Each brush head is lifted by a handle on its hood, but the hood is only 1.5 mm sheet. Below it runs a box beam, 25 mm wide with 1.5 mm walls, that can take the load. Design the link between them, one under each foot of the handle.

From the beam's top face, z = 0, the hood's underside is at z = 53.5. An M6 screw comes up from inside the beam, through the hood, into the handle's foot, which is 14 mm round. It is tightened to about 6 kN.

A head weighs some 11 kg. Allow 200 N on the handle for a jerk, half on each foot. The space is wet whenever the robot works. 600 a year.

The screw's 6 kN matters far more than the 100 N from the hand. With nothing between hood and beam, it would pull the thin hood down. A tube round the screw turns that pull into plain compression.

The pillar is 53.5 mm long, filling the gap exactly, and 14 mm across like the handle's foot, so the hood is squeezed between two equal faces. The bore is 6.6 mm for the M6 screw. With 0.5 mm chamfers each end has 87 mm² of face, and 6 kN makes 69 MPa, which both the 6061-T6 pillar and the sheet bear.

It is drilled and parted off bright bar, then tumbled and anodised. Both ends are alike, so it cannot go in the wrong way up.

The model, in CadQuery:

```python
"""Handle pillar."""

import cadquery as cq

CLEAR = {3: 3.4, 4: 4.5, 5: 5.5, 6: 6.6, 8: 9, 10: 11}
EDGE = 0.5  # lead-in on turned edges
THIN = 1.5
BOW_D = 14
HOOD = [(502, 36), (502, 235), (603, 235), (698, 165), (704, 57)]  # outside, from the inner wall's foot to the skirt's
HOOD_Z = HOOD[2][1]
BEAM = (25, 50)
BEAM_Z = 155


def ring(bore, outside, length, edge=0.3):
    return (
        cq.Workplane("XY")
        .circle(outside / 2)
        .circle(bore / 2)
        .extrude(length)
        .faces("<Z or >Z")
        .edges()
        .chamfer(edge)
    )


BEAM_TOP = BEAM_Z + BEAM[1] / 2
PILLAR_L = HOOD_Z - THIN - BEAM_TOP


def make_handle_pillar():
    """Leads the handle's load past the thin hood into the beam."""
    return ring(CLEAR[6], BOW_D, PILLAR_L, EDGE)


result = make_handle_pillar()
```
